Two of these links form the upper half of a spring toggle that closes a circuit breaker. They stand on either side of a 2 mm lever and push on it.

What the link must suit:

- A 4 mm knee pin and a 3 mm pin in the lever, 21.76 mm apart; the links swing through large angles about both. The 3 mm pin is riveted over the links, with heads 0.9 mm high.
- Sideways, the lever's face is 1 mm from the mid-plane. Coil springs pass 3.7 mm from it, outside the rivet heads.
- 600 N of compression on the pair, with all three contacts blown open; impacts come on top.
- 8,000 operations, dry, indoors.
- 120,000 a year.

Between lever and spring there are 2.7 mm, and the rivet head takes 0.9 mm of that. A 1.5 mm link leaves 0.3 mm for running clearance on the two sides together. Flat steel strip of that thickness can be stamped in one pass, and zinc plating is enough indoors.

Each link carries 300 N. On the 3 mm pin that is 300 / (3 x 1.5) = 67 MPa of bearing pressure, low for S355, so strength doesn't set the width. Stamping does: at 8 mm wide, the larger hole has 1.9 mm of metal on each side, more than one thickness.

The knee hole is 4.15 mm, so the link turns on its pin without much lost motion in the toggle. The other is 3.1 mm: there the riveted pin stays fixed in the links and turns in the lever. The ends are rounded by 3.8 mm around the pins, so the link can swing close to its neighbours.

The part in build123d (millimetres):

```python
"""Upper link."""

import math
from build123d import *

DRAFT = 0.5
KNEE = (8.1, 47.1)
TOP_PIN = (2.4, 68.1)
PIN_D = 4
TENON_D = 3
PLAY = 0.15
LINK_T = 1.5
LINK_W = 8
CUT = Mode.SUBTRACT


def box(x0, x1, y0, y1, r=0):
    return [(x0, y0, r), (x1, y0, r), (x1, y1, r), (x0, y1, r)]


def outline(corners):
    with BuildSketch() as face:
        with BuildLine():
            FilletPolyline(*[c[:2] for c in corners], radius=[sum(c[2:]) for c in corners], close=True)
        make_face()
    return face.sketch


def raised(sketch, z0, z1, taper, mode):
    """Extrudes a sketch from z0 to z1 into the piece being built; it narrows toward z1 by the taper."""
    with BuildPart() as feature:
        extrude(Pos(0, 0, z0) * sketch, z1 - z0, dir=(0, 0, 1))
        if taper:
            draft(feature.faces().filter_by(Plane.XY, reverse=True), Plane((0, 0, z0), z_dir=(0, 0, z1 - z0)), taper)
    add(feature.part, mode=mode)


def prism(corners, z0, z1, mode=Mode.ADD, taper=0):
    raised(outline(corners), z0, z1, taper, mode)


def post(x, y, d, z0, z1, mode=Mode.ADD, taper=DRAFT):
    with BuildSketch() as circle, Locations((x, y)):
        Circle(d / 2)
    raised(circle.sketch, z0, z1, taper, mode)


UPPER_L = math.dist(KNEE, TOP_PIN)
UPPER_HOLES = [(0, 0, PIN_D + PLAY), (UPPER_L, 0, TENON_D + 0.1)]


def link_outline(length):
    return box(-LINK_W / 2, length + LINK_W / 2, -LINK_W / 2, LINK_W / 2, LINK_W / 2 - 0.2)


corners = link_outline(UPPER_L)
thickness = LINK_T
holes = UPPER_HOLES

with BuildPart() as piece:
    prism(corners, 0, thickness)
    for x, y, d in holes:
        post(x, y, d, 0, thickness, CUT, 0)

result = piece.part
```
